- Needed: 6,000 a year, one per robot.
- It holds a depth camera under a robot's chin, aimed at the floor ahead. The aim must not drift.
- Datum: the front face of an upright 5 mm steel frame, at the height of two M4 threads, which lie 22.5 mm either side of the centre line.
- The frame has a window 93 mm wide, from 12 to 60 mm below the datum.
- Camera: 90 x 25 x 25 mm, 70 g. The centre of its front face lies 18 mm ahead of the frame and 40 mm below the datum, and it looks 35 degrees down.
- The camera's back has two M3 threads, 45 mm apart, on its middle line.
- Camera and bracket are joined on the bench, then fitted to the frame from the front.
- Load: the camera's weight and the jolts of driving. Indoors, inside a closed head.

The back of the camera lies 2.5 mm behind the frame's face, inside the window, so the bracket has to start on the frame and step back through it. One strip of 3 mm mild steel with a single bend of 35 degrees does that, and the bend sets the camera's aim.

The upper leaf lies flat on the frame above the window, on the two M4 screws. The lower leaf slopes back through the window and lies against the camera's back. The strip is 64 mm wide: that leaves 9.5 mm from the screws' centres to the edges, and passes the 93 mm window easily.

The camera weighs under 1 N, so 3 mm is chosen to keep the aim, not for strength. The holes are 3.4 mm for the camera's screws and 4.5 mm for the frame's. All are pierced in the flat blank before the bend. Zinc plating is enough inside the head.

The model, in FreeCAD:

```python
"""Chin bracket. The origin is on the floor under the robot's middle, z is up and the robot faces -Y; the brief's datum lies at y = -249, z = 1078."""

import math
import FreeCAD as App
import Part
from FreeCAD import Vector

CHIN_LENS = (-267, 1038)  # y and z of the middle of the camera's front face; it sees from level to 68 degrees down, the floor from 0.4 m ahead of the robot
CAMERA_TILT = 35
UPRIGHT = 30
UPRIGHT_Y = 214
UPRIGHT_BACK = UPRIGHT_Y + UPRIGHT
FRAME_T = 5
CAMERA = (90, 25, 25)  # depth camera with two M3 holes 45 apart
CAMERA_SCREW_X, BRACKET_T, BRACKET_W = 22.5, 3, 64

CHIN_CAMERA = App.Placement(Vector(0, *CHIN_LENS), App.Rotation(Vector(1, 0, 0), 90 + CAMERA_TILT))
CHIN_SCREW_Z = 1078


def behind(camera, v):
    """A point in the middle of the bracket behind a camera."""
    return camera.multVec(Vector(0, v, -CAMERA[2] - BRACKET_T / 2))


CHIN_FOOT_Y = -UPRIGHT_BACK - FRAME_T - BRACKET_T / 2
CHIN_KNEE = behind(CHIN_CAMERA, (behind(CHIN_CAMERA, 0).y - CHIN_FOOT_Y) / math.sin(math.radians(CAMERA_TILT)))
CHIN_BRACKET_LINE = [Vector(0, CHIN_FOOT_Y, CHIN_SCREW_Z + 8), CHIN_KNEE, behind(CHIN_CAMERA, -11)]
SIDE = Vector(1, 0, 0)
BACK = Vector(0, 1, 0)


def folded(line, t, width):
    """A strip with one bend towards the back: line is the middle of its thickness t; its inner radius is t."""
    foot, knee, end = line
    a = (knee - foot).normalize()
    b = (end - knee).normalize()
    mitres = [SIDE.cross(a) * (t / 2),
              SIDE.cross(a + b) * (t / 2 / (1 + a.dot(b))),
              SIDE.cross(b) * (t / 2)]
    inner = [p + m for p, m in zip(line, mitres)]
    outer = [p - m for p, m in zip(line, mitres)]
    points = inner + outer[::-1]
    face = Part.Face(Part.makePolygon(points + points[:1]))
    face.translate(SIDE * (-width / 2))
    strip = face.extrude(SIDE * width)
    for corner, r in ((inner[1], t), (outer[1], 2 * t)):
        bend = [e for e in strip.Edges if (e.CenterOfMass - corner).Length < 1e-3]
        strip = strip.makeFillet(r, bend)
    return strip


def drilled(points, way, d, depth):
    """Plain holes; at a thread's size they are tapped."""
    return [Part.makeCylinder(d / 2, depth + 1, p - way, way) for p in points]


def camera_screws(camera, back=0):
    return [camera.multVec(Vector(x, 0, -CAMERA[2] - back)) for x in (CAMERA_SCREW_X, -CAMERA_SCREW_X)]


camera_back = CHIN_CAMERA.Rotation.multVec(Vector(0, 0, -1))
frame_screws = [Vector(x, -UPRIGHT_BACK - FRAME_T, CHIN_SCREW_Z) for x in (CAMERA_SCREW_X, -CAMERA_SCREW_X)]

bracket = folded(CHIN_BRACKET_LINE, BRACKET_T, BRACKET_W)
bracket = bracket.cut(drilled(camera_screws(CHIN_CAMERA), camera_back, 3.4, BRACKET_T + 1))
bracket = bracket.cut(drilled(frame_screws, -BACK, 4.5, BRACKET_T + 1))

result = bracket
Part.show(result)
```
